Each soldering head has two wire feeders, so we need 600 drive wheels a year. The wheel sits on a motor shaft 5 mm in diameter, with a 0.5 mm flat, that stands 16 mm out of the feeder's plate. At 240°/s it must push solder wire of 0.3 to 1.6 mm at 50 mm/s. The wire runs 11.5 mm out from the plate, into a hole 12.4 mm from the shaft's axis. A ball bearing, 16 mm across and 5 mm wide, presses it against the wheel with 25 to 45 N, depending on the wire. Motor torque is 0.3 N m. A hand knob, 7 mm thick with a 10.05 mm bore, must turn with the wheel on its outer side; it has its own M3 set screw to grip a round spigot, and its bore is chamfered 0.5 mm towards the wheel. Solder is soft, but flux is sticky and the wheel runs all shift.

Wire speed sets the diameter: 50 mm/s at 240°/s needs 50 / 4.19 = 12 mm radius, so the wheel is 24 mm across. The torque then pushes with 0.3 / 0.012 = 25 N.

A smooth rim would slip on fluxed wire, so a 7 mm band is knurled, centred 10.5 mm from the inner face. With the wheel 1 mm off the plate, the band lies under the wire and is wider than the bearing. C45 steel lets me harden the knurl by induction to 54 HRC and leave the rest tough.

Rim, 5.02 mm bore and knurl are made in one chucking, so they run true to each other. An M3 set screw, 3.5 mm from the inner face, bears on the shaft's flat and stays clear of the knurl.

A 10 mm spigot, 7 mm long, carries the knob. The wheel is blackened against rust.

The part in FreeCAD (millimetres):

```python
"""Feed wheel. The sprung roller presses the wire into its hardened knurl; its spigot carries the knob.

The origin is on the shaft's axis in the wheel's inner face, 1 mm off the feeder's plate, and z points away from the plate.
WHEEL_Y and WHEEL_SCREW_Y count from the plate, negative outward. The knurl is left off the solid."""

import FreeCAD as App
import Part
from FreeCAD import Vector

Y = Vector(0, 1, 0)
SMALL_SHAFT = 5
WHEEL_D = 24
WHEEL_Y = (-1, -15)
KNOB_T = 7
WHEEL_SCREW_Y = -4.5
WHEEL_SPIGOT = 10
WHEEL_BORE = SMALL_SHAFT + 0.02


def turned(corners):
    """An outline of (radius, z), revolved about z."""
    points = [Vector(radius, 0, z) for radius, z in corners]
    face = Part.Face(Part.makePolygon(points + points[:1]))
    return face.revolve(Vector(0, 0, 0), Vector(0, 0, 1), 360)


WHEEL_L = WHEEL_Y[0] - WHEEL_Y[1]
WHEEL_SCREW = Vector(0, 0, WHEEL_Y[0] - WHEEL_SCREW_Y)

r, bore, spigot, end = WHEEL_D / 2, WHEEL_BORE / 2, WHEEL_SPIGOT / 2, WHEEL_L + KNOB_T
wheel = turned([(bore, 0), (r - 0.3, 0), (r, 0.3), (r, WHEEL_L - 0.3), (r - 0.3, WHEEL_L), (spigot + 0.4, WHEEL_L), (spigot, WHEEL_L + 0.4),
                (spigot, end - 0.3), (spigot - 0.3, end), (bore, end)])
wheel = wheel.cut(Part.makeCylinder(3 / 2, r + 1, WHEEL_SCREW, -Y))

result = wheel
Part.show(result)
```
